We need the long side member of the rectangular frame that carries a router's table. It lies along the flat top of a bed beam that runs from 900 to 1,100 mm out from the machine's centre line. The frame measures 2,030 × 4,240 mm over its outside and is 120 mm high. End members of the same section close it at square corners, and seven cross bearers butt against this member's inner face. A table bar lies on its top, from 985 mm outward. Beside it a moving plate passes, with its edge 1,028 mm from the centre line. The worst load is 5,000 N down from one bearer, when the heaviest stock stands over its end. The frame becomes part of the bed, in a dusty hall. Two per machine, 60 a year.

The member rests on the bed beam along its whole length, so it works as a spacer and not as a beam. I saw it from 80 × 120 × 4 S235 tube. If the inner wall alone takes a bearer's load over 80 mm, it carries 5,000 / (4 × 80) = 16 MPa. With its outer face at 1,015 mm it stays 13 mm clear of the moving plate and still gives the table bar 22 mm of flat seat, up to the tube's corner radius.

Both ends are mitred at 45°, with the long side 4,240 mm. The end members then close the tube, and no open end collects dust or needs a cap. A closed tube needs a way out for hot air during welding, so one 6.6 mm vent goes through the underside at mid-length. It faces the bed beam, so the seam between them must leave gaps.

CAD program (CadQuery, mm):

```python
"""Frame side. It lies along x, with the origin in the middle of the tube and z up. Its long outer side faces +y; the machine's centre line is at y = -975."""

import cadquery as cq

VENT = 6.6  # in each closed tube
PANELS, PANEL_L = 4, 1060
TABLE_L = PANELS * PANEL_L
FRAME_TUBE = (80, 120, 4)


def tube_section(tube, length):
    """Cold-formed hollow section to EN 10219."""
    wide, high, wall = tube
    bore = (
        cq.Workplane("XY")
        .box(length, wide - 2 * wall, high - 2 * wall)
        .edges("|X")
        .fillet(wall)
    )
    return cq.Workplane("XY").box(length, wide, high).edges("|X").fillet(2 * wall).cut(bore)


tube = FRAME_TUBE
length = TABLE_L

wide, high, wall = tube

# 45 degree mitres, drawn wider than the tube
mitred = (
    cq.Workplane("XY")
    .polyline(
        [
            (-(length + wide) / 2, wide),
            ((length + wide) / 2, wide),
            ((length - 3 * wide) / 2, -wide),
            (-(length - 3 * wide) / 2, -wide),
        ]
    )
    .close()
    .extrude(high, both=True)
)
vent = cq.Workplane("XY", origin=(0, 0, -high / 2)).circle(VENT / 2).extrude(wall)

result = tube_section(tube, length).intersect(mitred).cut(vent)
```
